This pulley on a small servo motor drives a robot's tool axis 1:1 through an HTD 3M belt, 6 mm wide, to a shaft 127.5 mm away. Another motor crosses the belt's plane 45 mm from this one, on the line between both shafts, and its round end, Ø30, must lie between the belt's two spans. Measured from the shoulder of the Ø8 motor shaft, the shaft is 7.4 mm long with a 2 mm key and an M3 thread in its end, a mounting plate with a Ø30 opening reaches up to 1 mm, and the belt's middle runs at 5.75 mm. The other pulley guides the belt on the motor's side; torque peaks at 0.5 N m, and we need 1,500 a year.

The other motor sets the size. A 25-tooth pulley has a tip radius of 11.6 mm, so its belt would cut into the Ø30 end. With 40 teeth the radius is 18.7 mm, which leaves 3.7 mm less the height of the belt's teeth. I turn it from 7075 and mill the grooves.

The belt has to run well out from the motor, yet the shaft is only 7.4 mm long. So the pulley is dished. A Ø12 neck reaches through the plate's opening to the shaft's shoulder, and the toothed ring stands 1.5 mm clear of the plate.

On the outer face a recess, Ø13 and 2.1 mm deep, lets the end washer reach down to the hub. The hub is 7.7 mm long, 0.3 more than the shaft, so the screw clamps it. The single Ø41 rim is on the outside, opposite to the other pulley's. The pulley can then be pushed into a belt that already hangs in place.

CAD program (CadQuery, mm):

```python
"""Twist motor pulley. z = 0 on its outer face and z points to the motor; the shaft's shoulder is at z = 9.8."""

import math
import cadquery as cq

BREAK = 0.3  # all cut edges that a hand meets are broken so far

shaft, key = 8, 2
pitch, teeth = 3, 40
radius = pitch * teeth / math.tau - 0.38  # At the tips, under the belt's cord.
width, depth, tip = 2, 1.3, 0.3  # HTD groove: diameter of its round, depth, radius of the tips
KEY_DEPTH = 1.2
BELT_3M = (6, 6.5)  # width of the belt, and between the rims
SMALL_PULLEY_HIGH, TWIST_LIFT = 7.7, 1.3  # length of the hub, and how far the belt's room runs out past the hub's end, to clear the motor plate
RIM_40 = 41
HUB = 12
WASHER_RECESS, TWIST_SUNK = 13, TWIST_LIFT + 0.8

floor = 0.8
end = floor + BELT_3M[1]
keyway_top = shaft / 2 + key - KEY_DEPTH + 0.2

# Rim, toothed drum and hub, with the bore and the washer's recess
wheel = (
    cq.Workplane("XY")
    .circle(RIM_40 / 2).extrude(floor)
    .faces(">Z").edges().chamfer(BREAK)
    .faces(">Z").workplane().circle(radius).extrude(end - floor)
    .faces(">Z").edges().chamfer(BREAK)
    .faces(">Z").workplane().circle(HUB / 2).extrude(TWIST_SUNK + SMALL_PULLEY_HIGH - end)
    .faces("<Z").workplane().cboreHole(shaft, WASHER_RECESS, TWIST_SUNK)
    .faces("<Z or >Z").edges().chamfer(BREAK)
)
wheel = (
    wheel.faces(cq.selectors.NearestToPointSelector((0, 0, TWIST_SUNK)))
    .edges(cq.selectors.RadiusNthSelector(0))
    .chamfer(BREAK)
)

# Half of a groove on the x axis: its root, the point where its round meets the tip's, and the tip's top
centre_x, out, apart = radius - depth + width / 2, radius - tip + 0.03, width / 2 + tip
x = (out**2 + centre_x**2 - apart**2) / (2 * centre_x)
y = math.sqrt(out**2 - x**2)
root = (centre_x - width / 2, 0)
waist = (centre_x + (x - centre_x) * width / 2 / apart, y * width / 2 / apart)
top = (x * (out + tip) / out, y * (out + tip) / out)

groove = (
    cq.Workplane("XY", origin=(0, 0, floor))
    .moveTo(*waist)
    .radiusArc(top, -tip)
    .lineTo(radius + 2, 0)
    .lineTo(top[0], -top[1])
    .radiusArc((waist[0], -waist[1]), -tip)
    .threePointArc(root, waist)
    .close()
    .extrude(end - floor)
)
grooves = cq.Workplane("XY").newObject(
    [groove.val().rotate((0, 0, 0), (0, 0, 1), i * 360 / teeth) for i in range(teeth)]
)
keyway = cq.Workplane("XY").box(keyway_top, key, 200, centered=(False, True, True))

result = wheel.cut(grooves).cut(keyway)
```
